- Stiff heart of a nose pad on an eyeglass frame: hangs on a screw and carries a soft cushion.
- Datum: the screw's axis, at its middle. Distances run toward the nose.
- Screw: M1, through a pocket 1.5 mm wide along the screw and 2.3 mm high. The pocket's mouth is at 1.0 mm, and its rounded back lies 1.25 mm behind the axis.
- It must rock at least 10° each way about the screw, then stop.
- Cushion: moulded round the core between 1.4 and 3.5 mm, at least 7 mm wide and 15 mm high, cured at 110 °C. It wants 0.5 mm of cover everywhere and must not pull off.
- Load in wear: 0.22 N.
- Clear, since it shows through the cushion.
- 40,000 a year.

Clear and still stiff at 110 °C points to polycarbonate; acrylic would soften too near that temperature. The core is injection moulded on edge, and its hole is drilled afterwards.

An oval plate, 6.5 × 4 × 1 mm, sits between 1.9 and 2.9 mm from the axis. The cushion therefore covers it by 0.5 mm behind and 0.6 mm in front, and cannot pull off over its rim.

The post is 1.3 mm thick, so it has 0.1 mm on each side in the pocket. Its round end, 2.1 mm across, turns freely within the 2.3 mm height. The 1.2 mm hole passes the M1 screw with play and leaves a ring of 0.45 mm. The neck is 1.8 mm high. Tilted by 12.5°, its edge reaches 1.14 mm at the pocket's mouth, where the wall is at 1.15 mm, so the neck itself is the stop.

CAD program (CadQuery, mm):

```python
"""Pad core."""

import cadquery as cq

POST_D, POST_HOLE, POST_NECK, POST_T = 2.1, 1.2, 1.8, 1.3
CORE_L, CORE_W, CORE_T = 6.5, 4, 1
PAD_STAND = 1.4
PAD_COVER = 0.5


def pad_core_moulding():
    core = (
        cq.Workplane("XZ")
        .workplane(offset=PAD_STAND + PAD_COVER)
        .ellipse(CORE_W / 2, CORE_L / 2)
        .extrude(CORE_T)
    )
    post = cq.Workplane("YZ").circle(POST_D / 2).extrude(POST_T / 2, both=True)
    neck = (
        cq.Workplane("YZ")
        .center(-(PAD_STAND + PAD_COVER) / 2, 0)
        .rect(PAD_STAND + PAD_COVER, POST_NECK)
        .extrude(POST_T / 2, both=True)
    )
    return core.union(post.union(neck))


def make_pad_core():
    hole = cq.Workplane("YZ").circle(POST_HOLE / 2).extrude(POST_T, both=True)
    return pad_core_moulding().cut(hole)


result = make_pad_core()
```
